Design a hinged door for a machine's electrical cabinet, which stands in a workshop with dust and oil mist. The cabinet front is 815 mm high, and the neighbouring doors leave a space 520 mm wide. The frame lies 25 mm behind the door's outer face and carries a foam seal 7 mm thick. Two concealed hinges with weld-on leaves sit at the right upright edge, seen from outside, turning about a line 10 mm in from that edge and 10 mm behind the face. Two quarter-turn locks with 22 mm bodies must stand 60 mm from the free edge, 35 and 757 mm above the bottom, to catch the frame's lips. It is opened by hand; 120 are made a year.

A flat sheet this size would bow between its locks and leak at the seal. I cut 2 mm DC01 by laser and fold all four edges back 20 mm, which makes a stiff pan of about 7 kg with no tooling to buy.

The fold depth also works the seal. The foam's surface lies 18 mm behind the door's face, so a 20 mm edge presses 2 mm into it along each side.

The pan is 512 x 815 mm, which leaves 4 mm to each neighbour. Corners relieved by 4.5 mm would keep the folds from colliding, but would leave a slot about 3.5 mm wide between the folds' ends, from the face back to the foam, and let in dust and oil mist. So I cut the blank's corners for the folds to meet within 0.5 mm, and each corner is welded shut over the full 20 mm and ground flush. The sealing edge runs round the door without a break. Two 22.5 mm holes take the locks. The hinge leaves are welded inside, so the face has no other holes, and the door is painted afterwards.

The model, in build123d:

```python
"""Single door."""

from build123d import *

DECK_Z = 900  # top of the base
SOLE_Z = 85  # underside of base and frame
X, Y, Z = Vector(1, 0, 0), Vector(0, 1, 0), Vector(0, 0, 1)
CUT = Mode.SUBTRACT


def plane(axis, at):
    return {"x": Plane.YZ.offset(at), "y": Plane.XZ.offset(-at), "z": Plane.XY.offset(at)}[axis]


def outline(points):
    """A closed sketch through corners (u, v) or (u, v, radius)."""
    with BuildSketch(mode=Mode.PRIVATE) as sketch:
        Polygon(*[p[:2] for p in points], align=None)
        for u, v, *radius in points:
            if any(radius):
                fillet(sketch.vertices().sort_by_distance((u, v, 0))[0], radius[0])
    return sketch.sketch


def pad(axis, sketch, start, end, mode=Mode.ADD):
    extrude(plane(axis, min(start, end)) * sketch, amount=abs(end - start), dir={"x": X, "y": Y, "z": Z}[axis], mode=mode)


def prism(axis, points, start, end, mode=Mode.ADD):
    pad(axis, outline(points), start, end, mode)


def boss(axis, diameter, start, end, centres=((0, 0),), mode=Mode.ADD):
    with BuildSketch(mode=Mode.PRIVATE) as sketch, Locations(*centres):
        Circle(diameter / 2)
    pad(axis, sketch.sketch, start, end, mode)


def bore(axis, diameter, start, end, centres=((0, 0),)):
    boss(axis, diameter, start, end, centres, CUT)


def pan(width, height, depth, t):
    """A panel with its face on z = 0 and four edges folded up; its corners are welded shut and ground flush."""
    for inset, radius, mode in ((0, 2 * t, Mode.ADD), (t, t, CUT)):  # the outside, then the room within; bends have an inside radius of one thickness
        with BuildPart(mode=Mode.PRIVATE) as form:
            prism("z", [(inset, inset), (width - inset, inset), (width - inset, height - inset), (inset, height - inset)], inset, depth)
            fillet(form.edges().group_by(Axis.Z)[0], radius)
        add(form.part, mode=mode)


SKIN_T = 2
EDGE = 20  # folded edges of panels and doors
DOOR_H = DECK_Z - SOLE_Z
DOOR_GAP = 4
DOOR_SEAMS = (430, 1042, 1558, 2035, 2527, 3004, 3496)
DOOR_W = [b - a - DOOR_GAP for a, b in zip(DOOR_SEAMS, DOOR_SEAMS[1:])]
LOCKED_DOORS = (0, 1, 3, 5)  # hinged at their right edge; the other two at their left, with a lap that lies behind the locked leaf
LOCK_IN, LOCK_Z = 60, (120, 842)


def cabinet_door(k):
    pan(DOOR_W[k], DOOR_H, EDGE, SKIN_T)
    if k in LOCKED_DOORS:
        bore("z", 22.5, 0, SKIN_T, [(DOOR_W[k] - LOCK_IN, z - SOLE_Z) for z in LOCK_Z])


with BuildPart() as door:
    cabinet_door(1)

result = door.part
```
